A patient stands on this round plate, which is weighed and tilts 15° any way. Datum: centre of its underside. The pivot lies 52 mm below. Round the plate stands a fixed wall, a sphere of radius 288.5 mm about the pivot; keep at least 1.5 mm from it, but fill the opening to a radius of about 280.

Four load cells carry the plate at radius 215 mm, at 45°, 135°, 225° and 315°. On each stands a shoulder screw: shoulder 10 mm, head 16 mm wide and 3 high, bearing 4.3 mm above the datum. The plate needs about 1 mm of sideways play there, or it strains the cells. A sheet-metal skirt hangs from the underside by six M5 screws at radius 263. A 2 mm rubber tread, 552 mm across, is glued on top, with 19 mm holes over the shoulder screws.

Load: 1,500 N anywhere. Keep the weight on the cells low. Yearly need: 150.

Low weight and a flat, stiff top point to aluminium plate. In 6061-T6, 558 mm across and 10 mm thick, it weighs 6.6 kg; steel would weigh about 19. With 1,500 N in the middle, taken as a plate held at the cells' radius, it sees about 26 MPa and sags roughly 0.5 mm. The rim midway between two cells is worse: there the load stands 279 − 152 = 127 mm outside the line that joins them. Taken as a beam 468 mm wide, the plate sees about 24 MPa on average across that line, more close to the foot but far below the alloy's yield of some 240 MPa, and the rim sags at least 1.3 mm. The two far screws hold the plate down with 1,500 × 127 / 304 = 630 N between them.

Thickness also sets the gap at the rim. The upper edge lies √(279² + 62²) = 285.8 mm from the pivot, which leaves 2.7 mm to the wall while the plate is centred, and 1.7 mm when it is shifted by its 1 mm of play at the screws. A plate 560 mm across would have 1.7 mm centred, but shifted it would come within about 0.7 mm, 0.8 mm less than the brief asks.

The outline and the 12 mm holes are laser cut; the 4.2 mm holes for the M5 threads are too narrow for that in 10 mm aluminium, and are drilled and tapped. Each screw hole is 12 mm for the 10 mm shoulder, giving 1 mm of play all round. A 19 mm recess from above leaves a 4.3 mm floor under the head and sinks the head below the surface. Six M5 threads at radius 263 take the skirt's screws from below. The router cuts the recesses and breaks the edges.

The part in CadQuery (millimetres):

```python
"""Disc."""

import cadquery as cq

CELL_H = 24
CELL_TOP = CELL_H - 1.7
FLOAT_L = 6
FLOAT_HOLE = 12
FLOAT_RECESS_D = 19
FLOAT_FLOOR = CELL_TOP + FLOAT_L - CELL_H

DISC_D = 558  # keeps 1.7 from the wall when shifted by its play at the screws
DISC_T = 10

result = (
    cq.Workplane("XY")
    .circle(DISC_D / 2)
    .extrude(DISC_T)
    .faces(">Z")
    .workplane(origin=(0, 0, DISC_T))
    .polarArray(215, 45, 360, 4)
    .cboreHole(FLOAT_HOLE, FLOAT_RECESS_D, DISC_T - FLOAT_FLOOR)
    .faces(">Z")
    .workplane(origin=(0, 0, DISC_T))
    .polarArray(263, 0, 360, 6)
    .hole(5)
)
```
